Where a prosthetic shank hinges on its foot, this piece holds a magnet for the angle sensor and anchors the ribbon cable that crosses the joint. It moves with the shank.

Datum: the ankle axis at mid-width; toe forward, in mm.
- Frame: a flat face 3 ahead of the axis, rising from an underside 15 up. Two M3 threads in it, 21 up, 6 to each side.
- Shaft: 12, passes through and is drawn out sideways; no contact.
- Magnet: ring 16 x 12.5 x 4 round the axis, its near face 1 left of the middle. A flat 7.4 from its centre faces up and must not turn.
- Foot: a channel 18.4 wide; the sensor's lid is 8.6 below the axis, and rises to 5.3 below it from 7.5 ahead on. Counted from square to the shank, the foot swings from 35.5° toe down to 14.5° toe up, where its stop gives 1.4° more.
- Ribbon: 4.2 x 0.6, plugs already fitted. It comes down the frame's face and must leave forward under the frame. No pull may reach its plugs.
- 150 a year.

A curved cable slot, a shaped magnet seat and a screw flange in one small piece suit powder printing in PA12. It is also non-magnetic, and the loads are slight.

A flange 3 mm thick screws to the frame's face. It traps the ribbon in a groove 0.4 mm deep; the ribbon is 0.6 mm thick, so it is squeezed and can't pull through. A 1 mm slot then turns it forward on a 3 mm radius and flares at its mouth. The slot is open at one side, so the ribbon slips in with its plugs on.

The hub is 15.8 mm wide, 1.3 mm clear of the channel on each side. Its 12.5 mm bore leaves the shaft free. The magnet is glued into a seat with a matching flat. The hub's radius is 7.7 mm, so the magnet, at 8 mm, is what comes nearest the sensor. The rim round the magnet reaches 9.3 mm but ends level with the axis; with the toe fully up it still clears the raised part of the lid by 2.7 mm.

The model, in CadQuery:

```python
"""Cable guide. Screwed to the frame, it clamps the ribbon and holds the ring magnet over the sensor. The shaft passes through both with play.

The origin is the ankle axis at mid-width; x runs toward the heel, y to the right and z up."""

import math

import cadquery as cq

MAGNET, MAGNET_FLAT, MAGNET_Y = (12.5, 16, 4), 7.4, 1  # its flat clocks the poles; its near face lies so far beside the sensor's middle
BAR_REAR, BAR_UNDER = -3, 15  # the frame's face and its underside
RIBBON, RIBBON_GROOVE = (0.6, 4.2), (0.4, 5)  # thick, wide; the clamp's groove squeezes it
GUIDE_Y, GUIDE_HUB, GUIDE_RIM, GUIDE_NOSE = 7.9, 7.7, 9.3, -10
GUIDE_FLANGE = (3, 10, 26)
GUIDE_SCREWS = [(y, 21) for y in (-6, 6)]
GUIDE_BEND, GUIDE_SLOT = 3, 1


def side_view(y1):
    """A workplane seen from the side, at y1; it extrudes toward -y."""
    return cq.Workplane("XZ", origin=(0, y1, 0))


def brick(x, y, z):
    """A box between the least and the greatest value on each axis."""
    size = [max(v) - min(v) for v in (x, y, z)]
    return cq.Workplane("XY", origin=(min(x), min(y), min(z))).box(*size, centered=False)


def magnet_pocket(grow, y0, y1):
    radius, flat = MAGNET[1] / 2 + grow, MAGNET_FLAT + grow
    chord = math.sqrt(radius**2 - flat**2)
    return side_view(y1).moveTo(-chord, flat).threePointArc((0, -radius), (chord, flat)).close().extrude(y1 - y0)


RIBBON_FACE, RIBBON_OUT = BAR_REAR + RIBBON[0] / 2, BAR_UNDER - GUIDE_BEND  # the ribbon's middle on the frame's face, and where it leaves the guide

thick, half, top = GUIDE_FLANGE
rear, knee = BAR_REAR + thick, (RIBBON_FACE - GUIDE_BEND, BAR_UNDER)

rim = (
    side_view(GUIDE_Y)
    .lineTo(-GUIDE_RIM, 0)
    .threePointArc((-GUIDE_RIM * math.sqrt(0.5), GUIDE_RIM * math.sqrt(0.5)), (0, GUIDE_RIM))
    .close()
    .extrude(2 * GUIDE_Y)
)
nose = (
    side_view(GUIDE_Y)
    .polyline([(-GUIDE_RIM + 0.5, 2), (rear + 2, 2), (rear + 2, GUIDE_RIM), (rear, BAR_UNDER), (GUIDE_NOSE, BAR_UNDER), (GUIDE_NOSE, GUIDE_RIM)])
    .close()
    .extrude(2 * GUIDE_Y)
    .edges("|Y").edges("<X").edges(">Z")
    .fillet(0.8)
)


def bend(radius, angle):
    """A point on the ribbon's bend around the knee."""
    a = math.radians(angle)
    return knee[0] + radius * math.cos(a), knee[1] + radius * math.sin(a)


# open to one side, so that the lead slips in with its plugs on
inner, outer = GUIDE_BEND - GUIDE_SLOT / 2, GUIDE_BEND + GUIDE_SLOT / 2
slot_length = half + RIBBON_GROOVE[1] / 2
slot = (
    side_view(half)
    .moveTo(GUIDE_NOSE - 1, RIBBON_OUT - GUIDE_SLOT / 2)
    .lineTo(knee[0], RIBBON_OUT - GUIDE_SLOT / 2)
    .threePointArc(bend(outer, -40), bend(outer, 10))
    .lineTo(*bend(inner, 10))
    .threePointArc(bend(inner, -40), (knee[0], RIBBON_OUT + GUIDE_SLOT / 2))
    .lineTo(GUIDE_NOSE - 1, RIBBON_OUT + GUIDE_SLOT / 2)
    .close()
    .extrude(slot_length)
)
slot_mouth = (
    side_view(half)
    .polyline([(GUIDE_NOSE + 3, RIBBON_OUT), (GUIDE_NOSE - 1, RIBBON_OUT + 1.5), (GUIDE_NOSE - 1, RIBBON_OUT - 1.5)])
    .close()
    .extrude(slot_length)
)

guide = (
    side_view(GUIDE_Y)
    .circle(GUIDE_HUB)
    .extrude(2 * GUIDE_Y)
    .union(rim)
    .union(nose)
    .cut(side_view(GUIDE_Y).circle(MAGNET[0] / 2).extrude(2 * GUIDE_Y))
    .union(brick((BAR_REAR, rear), (-half, half), (BAR_UNDER, top)))
    .cut(magnet_pocket(0.1, -half, -MAGNET_Y))
    .cut(slot)
    .cut(slot_mouth)
    .cut(brick((BAR_REAR, BAR_REAR + RIBBON_GROOVE[0]), (-RIBBON_GROOVE[1] / 2, RIBBON_GROOVE[1] / 2), (BAR_UNDER, top)))
    .cut(cq.Workplane("YZ", origin=(rear, 0, 0)).pushPoints(GUIDE_SCREWS).circle(1.7).extrude(-thick))
)

result = guide
```
